Three motors at the back of a painting robot's forearm sit under a cast cover, and the joint between cover and forearm must hold air at 0.05 bar against solvent-laden spray. The cover's rim is 194 mm high and 220 mm wide outside, with 26 mm corners and a 6 mm wall that thickens inward round the screws. The forearm's flat face has an opening 156 mm high and 180 mm wide with 12 mm corners, on the same centre. Eight M6 screws pass through: at 100 mm to each side, 36 mm above and below centre, and at 87 mm above and below, 54 mm to each side. Yearly need: 300 seals.

Only the cover's 6 mm rim presses all the way round, so the seal must follow it closely. I make the outline 192 x 218 mm, 1 mm inside the rim on every side: it does not show or catch a cleaning cloth, and 5 mm of the wall still bears on it.

Inside I follow the forearm's opening, 156 x 180 mm. The frame is then 18 to 19 mm wide, stiff enough to handle and hang on the screws during fitting, and nothing protrudes where the motors pass. Screw holes are 7 mm for M6, with at least 5.5 mm of rubber round them.

The material is 1 mm FKM sheet for the solvents, squeezed by about a fifth. It is die-cut flat.

The part in CadQuery (millimetres):

```python
"""Rear gasket, flat on XY about the centre of the opening: X runs up the forearm's face, Y across it."""

import cadquery as cq

GASKET = 1
CASE_HALF = 110
CASE_LOW = 122
CASE_TOP = 314
MOTOR_PLATE_W = 176
MOTOR_PLATE_H = 152


def oblong(w, h, r):
    """Gasket-thick plate with round corners."""
    return cq.Workplane("XY").rect(w, h).extrude(GASKET).edges("|Z").fillet(r)


REAR_FLUTES = [(u, side * 100) for side in (1, -1) for u in (-36, 36)] + [(side * 87, v) for side in (1, -1) for v in (-54, 54)]

wall = 1
outline = oblong(CASE_TOP - CASE_LOW + 2 - 2 * wall, 2 * CASE_HALF - 2 * wall, 26 - wall)
opening = oblong(MOTOR_PLATE_H + 4, MOTOR_PLATE_W + 4, 12)
holes = cq.Workplane("XY").pushPoints(REAR_FLUTES).circle(7 / 2).extrude(GASKET)

result = outline.cut(opening).cut(holes)
```
